Please design the small gear that drives a sewing hook at 5,000 rpm, twice the speed of the shaft below it.

The driving gear has 40 teeth of module 1 at 20°, with a face 10 mm wide. Its axis is 30 mm below yours. Your shaft is 8 mm in diameter and runs in a bronze bush. The rear face of that bush is the datum: the driving gear's face begins 13 mm behind it, and the shaft has a flat, 0.5 mm deep and 6 mm long, centred 6.5 mm behind it. The gear must also stop the shaft from moving forward, by running against the bush.

The pocket is free for 27 mm behind the datum and is packed with grease. Allow for 0.5 N·m at starts. The gear must come off the shaft for service. We build 300 a year.

Twice the speed from 40 teeth means 20 teeth, and 10 + 20 mm of pitch radius gives the 30 mm between the axes. The load is light: 0.5 N·m at 10 mm is 50 N on a tooth 10 mm wide. Wear at 5,000 rpm matters more, so I take C45 and harden the teeth.

The blank is turned and its 8 mm bore reamed, then the teeth are hobbed. They are cut 0.08 mm thin for backlash.

A hub 13 mm long bridges the way from the bush to the driving gear. Its end face runs against the bush and locates the shaft. At 16 mm in diameter it stays below the tooth roots at 17.5 mm, so the hob can run out over it.

An M4 thread through the hub's wall, at half its length, meets the shaft's flat. A set screw there carries the torque and lets the gear be removed. The whole gear is 23 mm long.

The model, in FreeCAD:

```python
"""Hook pinion. The rear face of its teeth lies on z = 0 and z points forward: the hub's end, at z = 23, runs against the bush."""

import math
import FreeCAD as App
import Part
from FreeCAD import Vector

X, Z = Vector(1, 0, 0), Vector(0, 0, 1)


def polar(radius, angle):
    return Vector(radius * math.cos(math.radians(angle)), radius * math.sin(math.radians(angle)), 0)


HOOK_SHAFT_D = 8
GEAR_MODULE = 1
PINION_TEETH = 20
GEAR_W = 10
BACKLASH = 0.08


def gear_outline(teeth):
    """Involute teeth of 20 degrees, one on the x axis."""
    pitch, pressure = GEAR_MODULE * teeth / 2, math.radians(20)
    base, root, tip = pitch * math.cos(pressure), pitch - 1.25 * GEAR_MODULE, pitch + GEAR_MODULE

    def involute(r):
        a = math.acos(min(base / r, 1))
        return math.tan(a) - a

    def half(r):
        return math.degrees((math.pi * GEAR_MODULE / 2 - BACKLASH) / (2 * pitch) + involute(pitch) - involute(r))

    radii = [max(base, root) + (tip - max(base, root)) * k / 3 for k in range(4)]
    step = 360 / teeth
    edges = []
    for at in (k * step for k in range(teeth)):
        rising = [polar(r, at - half(r)) for r in radii]
        falling = [polar(r, at + half(r)) for r in reversed(radii)]
        root_start = polar(root, at + half(radii[0]))
        root_end = polar(root, at + step - half(radii[0]))

        if root < base:
            edges.append(Part.LineSegment(polar(root, at - half(base)), rising[0]).toShape())
        flank = Part.BSplineCurve()
        flank.interpolate(rising)
        edges.append(flank.toShape())
        edges.append(Part.Arc(rising[-1], polar(tip, at), falling[0]).toShape())
        flank = Part.BSplineCurve()
        flank.interpolate(falling)
        edges.append(flank.toShape())
        if root < base:
            edges.append(Part.LineSegment(falling[-1], root_start).toShape())
        edges.append(Part.Arc(root_start, polar(root, at + step / 2), root_end).toShape())
    return Part.Face(Part.Wire(edges))


PINION_HUB = (16, 13)


def spur_gear(teeth, bore, hub, hub_length, screw):
    gear = gear_outline(teeth).extrude(Z * GEAR_W)
    gear = gear.fuse(Part.makeCylinder(hub / 2, hub_length, Vector(0, 0, GEAR_W), Z))
    gear = gear.cut(Part.makeCylinder(bore / 2, GEAR_W + hub_length))
    tapped = Part.makeCylinder(screw / 2, (hub - bore) / 2 + 1.5, Vector(hub / 2, 0, GEAR_W + hub_length / 2), -X)
    return gear.cut(tapped)


result = spur_gear(PINION_TEETH, HOOK_SHAFT_D, *PINION_HUB, 4)
Part.show(result)
```
